- Four of these hold a racing quadcopter's top plate above its frame; 1,600 a year.
- Datum: lower end, z up.
- z = 0: it stands on a nut flange 5.6 mm across, from which an M3 screw projects 6 mm.
- z = 22 mm: a plate with a 3.2 mm hole rests on it. An M3 screw enters 6 mm from above.
- A plastic mount slides over it from above. Its sleeve has a 5.4 mm bore with a gripping ring of 4.9 mm. The sleeve's lid, 1.5 mm thick with a 4.4 mm hole, must end level with the upper end and be trapped there.
- Sliding the mount on takes up to about 45 N for a pair.
- It is screwed down by hand, and sees crashes outdoors.

The sleeve sets the outside: 5 mm slides in the 5.4 mm bore and is squeezed 0.1 mm by the ring. The top 1.5 mm is necked to 4.3 mm, so the mount's lid drops over it, rests on the shoulder and is shut in by the plate.

The neck is the thin place, with 0.65 mm of wall outside the M3 thread. A thinner neck would cost the wall that the plate bears on. Threads 7.5 mm deep at both ends take the 6 mm of screw with room to spare. The 2.5 mm core goes right through, which saves mass. A diamond knurl gives fingers a hold on a round post with no flats. Rolling it raises the metal, so the bar is first turned smaller, and the 5 mm is held over the crests. Aluminium 6061-T6 bar suits turning: neck, knurl, drilling and tapping are all lathe work. It is then anodised.

The model, in build123d:

```python
"""Standoff, M3 at both ends. The diamond knurl, from 0.8 mm above the lower end up to the neck, is not drawn: POST_D is the size over its crests."""

from build123d import *

M3 = 3
M3_CORE = 2.5
POST_D = 5
POST_L = 22
POST_THREAD = 7.5
NECK_D, NECK_L, NECK_EDGE = 4.3, 1.5, 0.1  # the mounts hang on this shoulder
LEAD_IN = 0.3
UP = (Align.CENTER, Align.CENTER, Align.MIN)

with BuildPart() as post:
    Cylinder(POST_D / 2, POST_L - NECK_L, align=UP)
    chamfer(post.edges().sort_by(Axis.Z)[0], LEAD_IN)
    Cylinder(NECK_D / 2, POST_L, align=UP)
    chamfer(post.edges().sort_by(Axis.Z)[-1], NECK_EDGE)
    Hole(M3_CORE / 2)
    Cylinder(M3 / 2, POST_THREAD, align=UP, mode=Mode.SUBTRACT)
    with Locations((0, 0, POST_L)):
        Hole(M3 / 2, POST_THREAD)

result = post.part
```
